The crew of a work platform wants its radio up under the roof, out of the way. We need a support for it on the roof's rear cross beam.

Measure from the beam's rear face and the roof's middle line.
- The beam is a 40 mm square tube with 2 mm walls.
- The radio's underside sits 53 mm above the beam's top.
- Its case covers 41 to 246 mm left of the middle and 15 to 135 mm behind the beam. A loudspeaker beside it hangs free.
- It has two M6 threads in its base, 60 and 215 mm left of the middle and 75 mm behind the beam.
- The radio weighs 1.5 kg. Someone will also pull on the rear edge: allow 200 N.
- Damp air and constant vibration.
- 25 a year.

The radio sits higher than the beam, so the support needs a leg as well as a shelf. One bend in a 3 mm mild steel sheet gives both.

The shelf is 254 mm long and 150 mm deep, a little more than the radio's case on every free side. The leg goes 87 mm down from the shelf's top and laps the beam's rear face by 34 mm. It stops 6 mm above the beam's lower edge, which leaves a ledge for the lower weld. A pull on the shelf's rear edge peels the leg off the beam from the top, so the weld runs all round the lap. Welding also avoids holes in a 2 mm wall under vibration.

A pull of 200 N at the rear edge bends the sheet most at the fold: 200 × 147 mm on 381 mm³ is 77 MPa. Two 6.6 mm holes let M6 screws up into the radio from below. The shelf is laser-cut, folded and welded to the beam, and only then galvanised with it against the damp: welding through zinc gives off harmful fumes and burns the coating away.

CAD program (CadQuery, mm):

```python
"""Radio shelf. Origin on the chord's rear face, level with the shelf's top."""

import cadquery as cq

CLEAR = {3: 3.4, 4: 4.5, 5: 5.5, 6: 6.6, 8: 9, 10: 11, 12: 13.5, 16: 17.5, 20: 21}  # clearance holes, ISO 273
POST_TOP = 3312
POST_PLATE = (140, 110, 8)
CHORD_LOW = POST_TOP + 2 * POST_PLATE[2]
SHELF_X, SHELF_TOP, SHELF_DEPTH, SHELF_T, RADIO_SCREW_XS = (-272, -18), 3421, 150, 3, (-215, -60)

RADIO_Y = SHELF_DEPTH / 2

t = SHELF_T
low = CHORD_LOW + 6 - SHELF_TOP

# folded sheet with inside radius t
result = (
    cq.Workplane("YZ", origin=(SHELF_X[0], 0, 0))
    .moveTo(0, low)
    .lineTo(0, -2 * t)
    .tangentArcPoint((2 * t, 0), relative=False)
    .lineTo(SHELF_DEPTH, 0)
    .lineTo(SHELF_DEPTH, -t)
    .lineTo(2 * t, -t)
    .tangentArcPoint((t, -2 * t), relative=False)
    .lineTo(t, low)
    .close()
    .extrude(SHELF_X[1] - SHELF_X[0])
    .copyWorkplane(cq.Workplane("XY"))
    .pushPoints([(x, RADIO_Y) for x in RADIO_SCREW_XS])
    .hole(CLEAR[6], t)
)
```
